A hand winch on a wooden toy runs a small ladder out and in. Its cross shaft is a 7.9 mm beech dowel, turning in 8.5 mm holes through two upright pine cheeks. The knob is on the right. This part closes the left end.

Datum is the left cheek's outer face: the shaft ends 9 mm beyond it. A spring at the knob draws the shaft to the right with 1.5 N, so this part rests on the cheek all the time, and its rubbing must keep the shaft from running back. The raised ladder turns the shaft with 0.9 N mm.

A child may pull the part outward with 90 N or twist it with 0.34 N m. It is in reach of small hands, indoors. 150 a year.

The part is a stop and a brake in one, so its inner face matters most. I make it a maple disc 16 mm across, with rims rounded 1.5 mm. That leaves a flat 13 mm across round the 8.5 mm bearing hole. At a mean radius of about 5.4 mm and a guessed friction of 0.3, the brake gives 1.5 x 0.3 x 5.4 = 2.4 N mm, over twice what the ladder needs. The face stays free of oil.

The shaft is glued into a blind 8 mm hole exactly 9 mm deep and bottoms there, which fixes the shaft's position without measuring. Thickness is 12 mm, for a 3 mm floor. A 90 N pull puts 90 / (π x 7.9 x 9) = 0.4 MPa on the glue, and the twist about the same.

It is turned and drilled on the bar, parted off, then faced and rounded.

The model, in FreeCAD:

```python
"""End cap."""

import FreeCAD as App
import Part
from FreeCAD import Vector

HOLE = 8                                    # drill for a glued dowel
END_CAP_D, END_CAP_T, END_CAP_R, END_CAP_SEAT = 16, 12, 1.5, 9

d = END_CAP_D
thickness = END_CAP_T
r = END_CAP_R
depth = END_CAP_SEAT

blank = Part.makeCylinder(d / 2, thickness)
rims = [e for e in blank.Edges if isinstance(e.Curve, Part.Circle)]
blank = blank.makeFillet(r, rims)
blank = blank.cut(Part.makeCylinder(HOLE / 2, depth))

result = blank
Part.show(result)
```
